In a water-cooled spindle the coolant runs down one half of a ring-shaped jacket and up the other, and this seal keeps the two streams apart on one side. It lies in a lengthwise groove in the jacket, 6 wide and 123 long with round ends, whose flat floor is 26.5 from the spindle's axis. The water's channels cross this groove and leave its walls only 0.3 to 0.5 high, except at the two ends and at two ribs, each 3 wide. A sleeve with a bore of 30.5 radius is then pushed over it from the end, on silicone grease; the sleeve's mouth opens to 31.6 radius. The streams differ by about 0.2 bar, and the water stays under 35 °C. One goes into each of 800 spindles a year.

The groove is 4 mm deep under the sleeve. A strip 4.5 high is squeezed by 0.5, or 11%, enough to seal 0.2 bar without making the sleeve hard to push on.

Rubber keeps its volume, so it needs room to spread. At 4.5 wide the strip fills 20 of the groove's 24 mm², or 84%. Its upper corners stand 31.1 from the axis, inside the sleeve's mouth, so they are led in and not cut.

EPDM lasts in water and in silicone grease; mineral grease or oil would swell it. The strip is bought extruded and cut square to 122. Ordinary extrusions of this size vary by about ±0.5, which could take away the whole squeeze or overfill the groove, so height and width are ordered to the close class, ±0.35. The strip is then squeezed by 0.15 to 0.85 and fills at most 23.5 of the 24 mm². Its square corners press into the groove's round ends and close them, so the ends need no shaping. Adhesive holds it while the sleeve slides over, and afterwards helps the squeeze to hold it between the ribs, where the streams push it sideways with less than 0.1 N per mm of length.

The part in build123d (millimetres):

```python
"""Long baffle."""

from build123d import *

WATER_D = 54
WATER_ZS = (45, 162)
BAFFLE_W = 4.5
BAFFLE_H = 4.5
BAFFLE_SINK = 0.5
BAFFLE_LAP = 2.5
BAFFLE_FLOOR = WATER_D / 2 - BAFFLE_SINK
BAFFLE_TOP = WATER_ZS[1] + BAFFLE_LAP
LONG_BAFFLE_Z = WATER_ZS[0] - BAFFLE_LAP
ON = (Align.CENTER, Align.CENTER, Align.MIN)
foot = LONG_BAFFLE_Z

with BuildPart() as strip:
    with Locations((BAFFLE_FLOOR + BAFFLE_H / 2, 0, foot)):
        Box(BAFFLE_H, BAFFLE_W, BAFFLE_TOP - foot, align=ON)

result = strip.part
```
